Gearbox body for a robot arm's elbow, 120 a year, greased, used outdoors. Datum: joint axis; x outward along the boom, y toward the worm, z across.
- Boom tube 35 x 25 x 2.5 ends at x −54; M6 bolts along z at x −62, −76.
- Wheel: 87 across, 20 wide, centred, hub 41 long; bush 23 outside, 6 long. Its 8 mm pins, radius 28, reach z −18 and need a 16 mm stop at −y.
- Worm along x, y 53.6, in 32 mm bearings between x −42 and 31. It enters from −x; a tool must back the front inner ring, 15 to 20.5.
- Its set screws, x −27, are reached from +z.
- Motor plate on x −42: M4, 35 mm square.
- Lid from z 22: M4 at (−42, −42), (37, 33), (22, 69.5), (−16, 69.5); 4 mm dowels at (−30, −42.5), (4, 70).
- Cheeks swing at z ±28.5.

Holds 106 N m; 170 in a fault.

The worm's two bearings must line up with each other and stand square to the wheel, so I mill the body from one 6061 block and run both bearings in a single 32 mm bore.

The body spans z −28 to 22, 0.5 mm inside the near cheek. A 90 mm pocket takes the wheel, and its 6 mm floor takes the bush. The stop is a lug left standing in that floor, 0.5 mm below the wheel.

In a fault the worm thrusts with 170 / 0.0401 = 4.2 kN. The front bearing's shoulder carries that at about 27 MPa. A 25 mm hole through it lets a tool back the inner ring, and a bought 28 x 4 cap then shuts it.

A solid tang, 29.7 x 19.7 mm, goes into the boom tube with 0.3 mm of play. At 170 N m it sees 59 MPa, and 4.5 mm radii ease its root. A 5 mm hole under the lid leads to the set screws.

The model, in build123d:

```python
"""Elbow housing."""

from math import asin, atan2, cos, degrees, hypot, pi, radians, sin
from build123d import *

X = Vector(1, 0, 0)
Z = Vector(0, 0, 1)
BASE = (Align.CENTER, Align.CENTER, Align.MIN)


def grid(xs, ys):
    return [(x, y) for x in xs for y in ys]


def pair(half, middle=0):
    return middle + half, middle - half


PITCH = {3: 0.5, 4: 0.7, 5: 0.8, 6: 1, 8: 1.25, 12: 1.5, 16: 1.5, 20: 1.5}  # M12 and over: gland threads
EDGE = 0.5  # lead-in chamfer
OUTER = (50, 40)
INNER = (35, 25)
INNER_WALL = 2.5
TUBE_PLAY = 0.3  # the tang is milled to keep this play in each measured length of tube
PLATE_T = 8
BOOM_HALF = OUTER[1] / 2 + PLATE_T
MODULE = 2
WORM_D = 27
WHEEL_TEETH = 40
WHEEL_FACE = 20
SECTOR_TEETH = 30
LEAD_ANGLE = degrees(asin(MODULE / WORM_D))
WORM_LEAD = pi * MODULE / cos(radians(LEAD_ANGLE))
WHEEL_R, SECTOR_R = (WORM_LEAD * teeth / (2 * pi) for teeth in (WHEEL_TEETH, SECTOR_TEETH))
CENTRES = WHEEL_R + WORM_D / 2
WORM_BACK, WORM_FRONT, WORM_RELIEF, WORM_SET_SCREW = -42, 31, 1.5, -27
WORM_SEAT = 32
WORM_CAP_D, WORM_CAP_T, WORM_CAP_SPOT, WORM_CAP_AT = 28, 4, 30, WORM_FRONT + WORM_RELIEF  # shuts the way by which an anvil backs the elbow's front bearing
ADAPTER_SCREWS = grid(pair(17.5), pair(17.5))
CAVITY_R, CAVITY_HALF, BOX_R, BOX_TOP = 45, 22, 49, 76
TANG_END = -96
TANG_BOLTS = (-62, -76)
TANG_HALF = (INNER[1] - TUBE_PLAY) / 2 - INNER_WALL
BOX_SCREWS, BOX_DOWELS = [(-42, -42), (37, 33), (22, 69.5), (-16, 69.5)], [(-30, -42.5), (4, 70)]
STOP_LUG_HALF = 8
STOP_LUG_R = 22
STOP_LUG_TOP = -WHEEL_FACE / 2 - 0.5


def level(points, z):
    return [(x, y, z) for x, y in points]


def mouths(points, along):
    return Locations(*[Plane(origin=p, z_dir=along) for p in points])


def drill(d, points, along, depth):
    with mouths(points, along):
        Cylinder(d / 2, depth, align=BASE, mode=Mode.SUBTRACT)


def drill_blind(d, points, along, depth):
    """A hole that ends in the drill's point."""
    drill(d, points, along, depth)
    with mouths([Vector(p) + along * depth for p in points], along):
        Cone(d / 2, 0, 0.3 * d, align=BASE, mode=Mode.SUBTRACT)


def lead_in(d, points, along):
    with mouths(points, along):
        Cone(d / 2 + EDGE, d / 2, EDGE, align=BASE, mode=Mode.SUBTRACT)


def bore(d, point, along, depth):
    """A seat with its lead-in."""
    drill(d, [point], along, depth)
    lead_in(d, [point], along)


def tap(d, points, along, depth):
    """A blind thread, drilled three pitches deeper."""
    drill(d, points, along, depth)
    drill_blind(d - PITCH[d], points, along, depth + 3 * PITCH[d])


def pierce(d, points):
    with Locations(*points):
        Circle(d / 2, mode=Mode.SUBTRACT)


def patch(x0, x1, y0, y1, radius=0, mode=Mode.ADD):
    with Locations(((x0 + x1) / 2, (y0 + y1) / 2)):
        if radius:
            RectangleRounded(abs(x1 - x0), abs(y1 - y0), radius, mode=mode)
        else:
            Rectangle(abs(x1 - x0), abs(y1 - y0), mode=mode)


def outline(*circles, mode=Mode.ADD):
    """The face inside a band that runs anticlockwise round circles (x, y, radius). Radius 0 is a corner, a negative one an inside curve."""
    spans = []
    for (x0, y0, r0), (x1, y1, r1) in zip(circles, circles[1:] + circles[:1]):
        heading = atan2(y1 - y0, x1 - x0) - asin((r1 - r0) / hypot(x1 - x0, y1 - y0))
        out = Vector(sin(heading), -cos(heading))
        spans.append((Vector(x0, y0) + out * r0, Vector(x1, y1) + out * r1, r1))
    edges = []
    for (start, end, radius), following in zip(spans, spans[1:] + spans[:1]):
        edges.append(Edge.make_line(start, end))
        if radius:
            edges.append(Edge.make_tangent_arc(end, end - start, following[0]))
    add(Face(Wire(edges)), mode=mode)


def elbow_outline():
    outline((3 - BOX_R, 3 - BOX_R, 3), (0, 0, BOX_R), (24, BOX_TOP - 14, 14), (WORM_BACK, BOX_TOP, 0), (WORM_BACK - 10.5, 32, -10.5), (-BOX_R, 21, 0))


tang, root = (INNER[0] - TUBE_PLAY) / 2 - INNER_WALL, 4.5
with BuildPart() as housing:
    with BuildSketch(Plane.XY.offset(-BOOM_HALF)):
        elbow_outline()
    extrude(amount=BOOM_HALF + CAVITY_HALF)
    with BuildSketch():  # the tang that goes into the inner tube
        patch(TANG_END, 4 - BOX_R, *pair(tang), 3)
        patch(-BOX_R - root, -BOX_R, *pair(tang + root))
        pierce(2 * root, grid([-BOX_R - root], pair(tang + root)))
        pierce(6.2, grid(TANG_BOLTS, [0]))
    extrude(amount=TANG_HALF, both=True)
    drill(2 * CAVITY_R, [(0, 0, CAVITY_HALF)], -Z, CAVITY_HALF - STOP_LUG_TOP)
    with BuildSketch(Plane.XY.offset(-CAVITY_HALF)) as floor:  # leaves the stop lug
        Circle(CAVITY_R)
        patch(*pair(STOP_LUG_HALF), -STOP_LUG_R, -BOX_R, mode=Mode.SUBTRACT)
        fillet(floor.vertices().group_by(Axis.Y)[0], 6.5)
    extrude(amount=CAVITY_HALF + STOP_LUG_TOP, mode=Mode.SUBTRACT)
    bore(23, (0, 0, -CAVITY_HALF), -Z, BOOM_HALF)
    bore(WORM_SEAT, (WORM_BACK, CENTRES, 0), X, WORM_FRONT - WORM_BACK)
    drill(WORM_SEAT - 7, [(WORM_FRONT, CENTRES, 0)], X, WORM_RELIEF)
    bore(WORM_CAP_D, mouth := (WORM_CAP_AT + WORM_CAP_T, CENTRES, 0), -X, WORM_CAP_T)
    drill(WORM_CAP_SPOT, [mouth], X, BOX_R)
    drill(5, [(WORM_SET_SCREW, CENTRES, CAVITY_HALF)], -Z, CAVITY_HALF)  # for the key of the set screws
    tap(4, [(WORM_BACK, CENTRES + y, z) for y, z in ADAPTER_SCREWS], X, 9.2)
    tap(4, level(BOX_SCREWS, CAVITY_HALF), -Z, 7.5)
    drill_blind(4, level(BOX_DOWELS, CAVITY_HALF), -Z, 8)

result = housing.part
```
